Needed: the seal under a finned electronics housing that sits on top of a robot and is hosed down.

- The housing has a rebate of 141 × 437 mm with 8 mm corners. A metal rim outside it sets the gap to the flat seat below at 1.25 mm.
- The housing's inside opens through the middle, 114 × 392 mm with 8 mm corners, on the same centre.
- Eight M4 screws pass through the sealing area at x = ±62 and y = −170, −60, 50 and 160, from that centre. Their heads are sealed separately.
- IP65, 40 °C outside and warmer within.
- The yearly need is 300.

With the gap held at 1.25 mm by metal, 2 mm of soft foam is squeezed by (2 − 1.25) / 2 = 37.5%. It is die cut from sheet as one closed frame.

The outside is 140 × 436 mm, half a millimetre short of the rebate's wall all round, so it drops in. The inside matches the 114 × 392 mm opening. This makes the long sides 13 mm wide and the ends 22 mm.

The screws cannot go outside the seal, so the frame has eight 4.5 mm holes for them. Each leaves 2.75 mm of foam toward the opening and 5.75 mm toward the weather. Water that gets past the rim meets the wider band first.

The model, in build123d:

```python
"""Amplifier gasket."""

from build123d import *

CLEAR = {2.5: 2.9, 3: 3.4, 4: 4.5, 5: 5.5, 6: 6.6}
FOAM_T = 2
AMP_LAND = 2.5
AMP_W = 146
AMP_L = 442
AMP_R = 8
AMP_ROOM = (114, 392)
AMP_SCREWS = [(x, y) for x in (-62, 62) for y in (-170, -60, 50, 160)]
AMP_REBATE = (AMP_W - 2 * AMP_LAND, AMP_L - 2 * AMP_LAND)

with BuildPart() as gasket:
    with BuildSketch():
        RectangleRounded(*[side - 1 for side in AMP_REBATE], AMP_R)
        RectangleRounded(*AMP_ROOM, AMP_R, mode=Mode.SUBTRACT)
        with Locations(*AMP_SCREWS):
            Circle(CLEAR[4] / 2, mode=Mode.SUBTRACT)
    extrude(amount=FOAM_T)

result = gasket.part
```
